The backrest of the chair hangs on two uprights, one at each side. They stand on the flat top of a 25 mm square steel beam across the rear of the seat frame, and lean back 14 degrees.

Measured along an upright from the beam's top, the back panel is screwed to its rear side at 110, 300 and 490 mm. Each screw needs a threaded steel bush, 10 mm in diameter and 10 mm long, set flush. A foam sleeve slides over the top 68 mm and must clear the highest bush and the panel, whose upper edge crosses the upright at 501 mm. The upholstery is shaped for an upright of 25 mm diameter.

Somebody will pull the chair by its backrest: allow 400 N straight back at the top of one upright. Needed: 200 a year.

The highest bush ends at 495 mm, but the panel goes on to 501 mm. With 68 mm of sleeve that asks for at least 569 mm; I make it 572. It is round steel tube, mitre-sawn at 14 degrees so that it stands flat on the beam for welding.

At the root the pull gives 400 cos 14 × 0.572 = 222 N m. A 25 by 3 mm tube has a section modulus of 1,022 mm³, so it sees 217 MPa. The weakest place is the lowest bush hole, 10.1 mm through the rear wall only. There 179 N m gives about 280 MPa if the welded bush is taken to add nothing.

S355 covers that, and S235 would yield. So would a 2 mm wall, at about 365 MPa. Drilling only the rear wall leaves the front of the tube whole.

The part in CadQuery (millimetres):

```python
"""Back cane. z = 0 is the middle of the mitre."""

import cadquery as cq

CANE_D = 25
CANE_LENGTH = 572
RECLINE = 14
BACK_SCREWS = (110, 300, 490)

cane = (
    cq.Workplane("XY", origin=(0, 0, -10))
    .circle(CANE_D / 2)
    .circle((CANE_D - 6) / 2)
    .extrude(CANE_LENGTH + 10)
)

mitre = (
    cq.Workplane("XY")
    .box(2 * CANE_D, 2 * CANE_D, 20, centered=(True, True, False))
    .translate((0, 0, -20))
    .rotate((0, 0, 0), (1, 0, 0), RECLINE)
)

screw_holes = (
    cq.Workplane("XZ", origin=(0, CANE_D / 2, 0))
    .pushPoints([(0, z) for z in BACK_SCREWS])
    .circle(10.1 / 2)
    .extrude(8)
)

result = cane.cut(mitre).cut(screw_holes)
```
